A cabinet door needs a link that lets it swing freely and stops it at 105°.

Positions are from the hinge axis, seen from above with the door shut:

- Door pin: 197.5 right, 3.5 back.
- Frame pin: 377.5 right, 43 back.
- Both pins have an 8 mm shoulder, 4 long, under a 13 mm head.
- The pins are 184.3 apart with the door shut and 485.7 apart at 105°.
- The cabinet's side wall is 708 right; a corner post starts 658 right and reaches 68 back.

Someone may push the open door with 150 N at its edge, 707 from the axis. The link's line then passes 145 from the axis, so it carries about 730 N. It works indoors, and 600 are needed a year.

One flat bar with a hole and a slot does the job: the hole turns on the door pin, the slot runs along the frame pin, and the slot's end is the stop. It is laser-cut from 3 mm S235 and zinc plated, with no bends. On a 4 mm shoulder it keeps 1 of play.

The hole and slot are 8.4 wide. The slot starts 3 short of the shut distance, so it never stops the door from closing. Its far end meets the pin at 485.7.

The bar is 18 wide. Beside the slot that leaves two strips of 4.8 x 3, which carry 730 / 28.8 = 25 MPa. The slot's end is worse: as a short beam across the slot it sees roughly 105 MPa, still under half of the steel's yield.

Overall it is 503.5 long, and with the door shut its free end lies behind the corner post.

The part in CadQuery (millimetres):

```python
"""Stay, lying flat: the door pin's hole is at the origin and the slot runs along +X.

PIVOT (the hinge axis), STAY_DOOR and STAY_FRAME are measured from the middle of the shut door's front face, X to the right and Y to the back.
"""

import math

import cadquery as cq

W = 720
SKIN = 1.5
BRACKET = 3
DOOR_W = W - 5  # its hinged corner swings inside the cabinet's width
PIVOT_IN = 8
PIVOT_Y = 8
SWING = 105
STAY_PIN = (8, 4)
PIVOT = cq.Vector(PIVOT_IN - DOOR_W / 2, PIVOT_Y)
RIB = 20
TUBE = 50
FACE_Y = 26
POST_Y = FACE_Y + TUBE / 2
STAY_DOOR, STAY_FRAME = cq.Vector(-152, SKIN + RIB / 2), cq.Vector(28, POST_Y)


def stay_span(angle):
    arm = STAY_DOOR - PIVOT
    c, s = math.cos(math.radians(angle)), math.sin(math.radians(angle))
    return STAY_FRAME - PIVOT - cq.Vector(arm.x * c + arm.y * s, arm.y * c - arm.x * s)


shut, full = stay_span(0).Length - 3, stay_span(SWING).Length - 0.2
slot_h = STAY_PIN[0] + 0.4

result = (
    cq.Workplane("XY")
    .moveTo(full / 2, 0)
    .slot2D(full + 18, 18)
    .moveTo(0, 0)
    .circle(STAY_PIN[0] / 2 + 0.2)
    .moveTo((shut + full) / 2, 0)
    .slot2D(abs(full - shut) + slot_h, slot_h)
    .extrude(BRACKET)
)
```
